Design the cup that takes a below-knee stump in an artificial leg, made to each wearer, 150 a year; this one is for a right leg. Heights run along the limb's axis from the flat plate under the cup; the axis leans forward 5 degrees. The stump ends at 38 mm; its girth is 265 mm at 78 mm and 315 mm at the knee's joint line, 163 mm up. It wears a silicone liner, thinning from 3 mm at the lower girth to 2. From the liner's end a 7.5 mm pin runs down the axis to 3 mm over the plate. Under the liner goes a lock, 48 mm square with R8 corners and 18 mm high, its top at 32 mm, turned 45 degrees; four M6 screws on its 36 mm square come up through the plate, and its 12 mm button faces front and outward, on a 5.5 mm stem 21 mm up. A cover is fixed by an M4 insert on the outer side, 18 degrees forward of square, 36 mm out and 5 mm up. The worst load is 3,098 N upright, 152.5 mm ahead of the axis. The knee must bend to 90 degrees, and sweat must drain.

The load puts 3,098 × 0.1525 = 472 N m on the base, and the shape is new for each wearer. I print it upright in PA12 powder, because filament layers would part under that moment.

The cup is cut 4 % smaller than the stump, with reliefs over the shin and the fibula's head and pads beside the shin and at the top of the calf, which also stop it turning. The wall is 4 mm at 78 mm height, thinning to 3.5. At 78 mm the full moment would give about 19 MPa, against 42 across the layers.

The base is the weak place. Its floor is 14 mm thick, the outside swells by 10 mm behind the lock, and an R5 groove leads the wall's pull into the floor. A swell of 7 mm would leave about 7 mm of wall behind the groove and, I estimate, 47 MPa at the groove's surface, 12 % over the 42 across the layers, so the cup could crack there under the worst load. With 10 mm that wall is about 10 mm thick, which brings the stress to about 47 × 7 / 10 = 33 MPa. The cover slides on from below, past this swell, so I ask its designer for 3 mm more room behind the cup, at the rear of the cover's rim too. The base still needs a test.

The brim ends 10 mm under the joint line, dips at the hamstrings, and is flared and rounded. A 25 mm floor hole passes pin and sweat.

The part in CadQuery (millimetres):

```python
"""Socket. A closed cup shaped to the stump, on a base that houses the lock; origin in the middle of that base, z along the limb's axis."""

import cadquery as cq
from math import copysign, cos, exp, radians, sin, sqrt, tan

DIAGONALS = range(45, 360, 90)
LEAD_IN = 0.5
SOCKET_X, SOCKET_Z, FLEXION = 17.5, 347, 5
HOLES, HOLES_TURN = 36, 45  # the square of the lock's screws stands on a corner
CSK_HOLE = 6.6
HOLES_R = HOLES / sqrt(2)
KNEE_Z, BRIM_Z = 509, 499  # heights over the ground; the knee's joint line stands over the brim, so that the knee bends freely
HAMSTRINGS = [(-140, 10, 20), (140, 7, 20)]  # the brim dips under these tendons: turn from the shin toward the outer side, depth, spread in degrees
FLARE, FLARE_H, BRIM_R = 1.5, 7, (2, 1)  # it rolls outward, and is rounded inside and outside
RELIEFS = [  # turn, distance under the joint line, depth (a pad is negative), spread in degrees and in mm
    (0, 42, 1, 16, 20),  # tuberosity and crest of the tibia
    (-48, 36, -2.5, 20, 22),  # flare of the tibia
    (48, 40, -2, 18, 22),  # muscle beside it
    (115, 24, 1, 20, 12),  # head of the fibula
    (180, 36, -3, 30, 16),  # top of the calf; above it the rear wall falls away from the hollow of the knee
]
STUMP_LOW = 78
STUMP_TOP = 163
STUMP_GIRTHS, REDUCTION = (265, 315), 0.04  # 4 cm above its end and at the joint line; the socket is cut this much smaller
STUMP_FULLNESS, GIRTH_PER_R = (2, 2.2), 6.35  # round at the shin, full behind; its end is round
SOCKET_WALL, LINER_T = (4, 3.5), (3, 2)  # at those two girths
SOCKET_FLOOR, FLOOR_HOLE, POCKET_BLEND = 14, 25, 2
GROOVE_R, GROOVE_DEEP, GROOVE_H = 5, 4, 16  # a round groove behind the lock leads the rear wall's pull into the floor, clear of the lock's edge
SOCKET_BASE = [  # outside: height, radius, fullness of front and rear
    (0, 34, (1.65, 1.45)),
    (8, 34.3, (1.75, 1.6)),
    (16, 35, (1.9, 1.9)),
    (27, 35.3, (1.8, 1.85)),
    (38, 37.3, (1.85, 1.85)),
    (49, 41.3, (1.95, 2)),
    (59, 44.3, (2, 2.1)),
    (69, 46.1, (2, 2.17)),
]
BUTTRESSES = [(180, 139, 10, 40, 18), (10, 133, 2, 35, 12)]  # the outside swells behind and before the lock, where the walking moment passes; columns as the reliefs'
BOWL_TURNS = (0, 28, 46, 62, 77)
STUMP_ROWS = 13
LOCK = 48
LOCK_R = 8
LOCK_H = 18
DISH_D = 46
LATCH_Z = 7
BUTTON_HOLE = 6.5
SHELL_REACH = 80
PRINT_PLAY = 0.3
FIX_TURN = 108
FIX_R = 36
FIX_Z = 5
FIX_PAD = 9.5
INSERT_D, INSERT_L = 5, 8
LIMB = cq.Location((SOCKET_X, 0, SOCKET_Z), (0, 1, 0), -FLEXION)  # the cup's place in the leg, from the ground under the ankle; -x is forward
LOCK_SEAT = cq.Location((0, 0, SOCKET_FLOOR), (0, 0, 1), HOLES_TURN)  # this and the next two are places in the socket
FIX = cq.Location((0, 0, 0), (0, 0, 1), FIX_TURN) * cq.Location((FIX_R, 0, FIX_Z), (0, 1, 0), 90)  # on its pad; z points outward
BUTTON = LOCK_SEAT * cq.Location((0, 0, LATCH_Z), (1, 0, 0), -90)  # on its axis; z points outward


def curve(points, pace):
    """A spline that reaches each point at the given pace, so that sections match in a loft; one value more closes it."""
    return cq.Edge.makeSpline([cq.Vector(*p) for p in points], periodic=len(pace) > len(points), parameters=list(pace))


def outline(z, front, rear, half, widest, fullness, swells=()):
    """A section of the leg; fullness is that of its front and of its rear, and each swell moves the socket's outline by turn and height."""
    points = []
    for turn in range(0, 360, 15):
        c, s = cos(radians(turn)), sin(radians(turn))
        depth, power = (widest - front, 2 / fullness[0]) if c > 0 else (rear - widest, 2 / fullness[1])
        height = (LIMB * cq.Location((-depth * c, 0, z))).toTuple()[0][2]
        more = sum(swell(turn, height) for swell in swells)
        points.append((widest - (depth + more) * copysign(abs(c) ** power, c), (half + more) * copysign(abs(s) ** power, s), z))
    return points


def lofted(rows, swells=()):
    return cq.Solid.makeLoft([cq.Wire.assembleEdges([curve(outline(*row, swells), range(25))]) for row in rows])


def bell(distance, spread):
    return exp(-((distance / spread) ** 2))


def apart(turn, other):
    return (turn - other + 180) % 360 - 180


def trim_line(turn):
    """The brim's height over the ground."""
    return BRIM_Z - sum(deep * bell(apart(turn, at), wide) for at, deep, wide in HAMSTRINGS)


def flare(turn, z):
    return FLARE * bell(z - trim_line(turn) - FLARE_H, FLARE_H) / bell(FLARE_H, FLARE_H)


def relief(turn, z, rows=RELIEFS):
    return sum(deep * bell(apart(turn, at), wide) * bell(KNEE_Z - under - z, high) for at, under, deep, wide, high in rows)


def buttress(turn, z):
    return relief(turn, z, BUTTRESSES)


def along_stump(pair, z):
    return pair[0] + (pair[1] - pair[0]) * (z - STUMP_LOW) / (STUMP_TOP - STUMP_LOW)


def stump_radius(z, *layers):
    """From the stump's girth at a height, under these layers."""
    return along_stump(STUMP_GIRTHS, z) * (1 - REDUCTION) / GIRTH_PER_R + sum(along_stump(layer, z) for layer in layers)


def limb_body(end, layers, swells):
    """A solid about the limb's axis: the rows of its end, and above them the stump under these layers."""
    heights = [STUMP_LOW + (STUMP_TOP - STUMP_LOW) * k / (STUMP_ROWS - 1) for k in range(STUMP_ROWS)]
    rows = [*end, *[(z, stump_radius(z, *layers), STUMP_FULLNESS) for z in heights]]
    return lofted([(z, -r, r, r, 0, fullness) for z, r, fullness in rows], swells)


def stump_body(end, flat, layers, swells):
    """The stump under these layers; its end rounds off to a circular flat on its own axis."""
    bowl = []
    for turn in map(radians, BOWL_TURNS):
        z = STUMP_LOW - (STUMP_LOW - end) * cos(turn)
        bowl.append((z, flat + (stump_radius(z, *layers) - flat) * sin(turn), [full - (full - 2) * cos(turn) for full in STUMP_FULLNESS]))
    return limb_body(bowl, layers, swells)


def liner_body(*swells):
    return stump_body(SOCKET_FLOOR + LOCK_H, DISH_D / 2 + LEAD_IN, [LINER_T], swells)


def over_brim():
    """All that lies over the trim line."""
    x = SOCKET_X - (BRIM_Z - SOCKET_Z) * tan(radians(FLEXION))
    turns = range(0, 360, 10)
    rings = [curve([(x - r * cos(radians(turn)), r * sin(radians(turn)), trim_line(turn)) for turn in turns], range(len(turns) + 1)) for r in (LOCK / 2, SHELL_REACH)]
    return cq.Solid.extrudeLinear(cq.Face.makeRuledSurface(*rings), cq.Vector(0, 0, SHELL_REACH)).moved(LIMB.inverse)


def rounded_block(place, side, radius, height):
    return cq.Workplane(cq.Plane(place)).box(side, side, height, centered=(True, True, False)).edges("|Z").fillet(radius)


socket = (
    cq.Workplane(obj=limb_body(SOCKET_BASE, [LINER_T, SOCKET_WALL], [relief, flare, buttress]))
    .cut(liner_body(relief, flare))
    .cut(over_brim())
)
socket = socket.edges().sort(lambda e: e.Length())[-2].fillet(BRIM_R[0])
socket = socket.edges().sort(lambda e: e.Length())[-1].fillet(BRIM_R[1])

# the lock drops in from above
pocket = rounded_block(LOCK_SEAT, LOCK + 2 * PRINT_PLAY, LOCK_R + PRINT_PLAY, STUMP_LOW - SOCKET_FLOOR)
pocket = pocket.faces("<Z").edges().fillet(POCKET_BLEND)
groove = rounded_block(cq.Location((GROOVE_DEEP / sqrt(2), 0, 0)) * LOCK_SEAT, LOCK + GROOVE_DEEP, LOCK_R + GROOVE_DEEP, GROOVE_H)
groove = groove.faces("|Z").edges().fillet(GROOVE_R)
floor_holes = (
    cq.Workplane("XY")
    .circle(FLOOR_HOLE / 2)
    .polarArray(HOLES_R, HOLES_TURN + DIAGONALS[0], 360, len(DIAGONALS))
    .circle(CSK_HOLE / 2)
    .extrude(SOCKET_FLOOR + POCKET_BLEND)
)
button_hole = cq.Workplane(cq.Plane(BUTTON)).circle(BUTTON_HOLE / 2).extrude(SHELL_REACH)
fix_pad = cq.Workplane(cq.Plane(FIX)).circle(FIX_PAD / 2).extrude(-INSERT_L)
fix_hole = cq.Workplane(cq.Plane(FIX)).circle(INSERT_D / 2).extrude(-(INSERT_L + 1))

result = socket.cut(pocket).cut(groove).cut(floor_holes).cut(button_hole).union(fix_pad).cut(fix_hole)
```
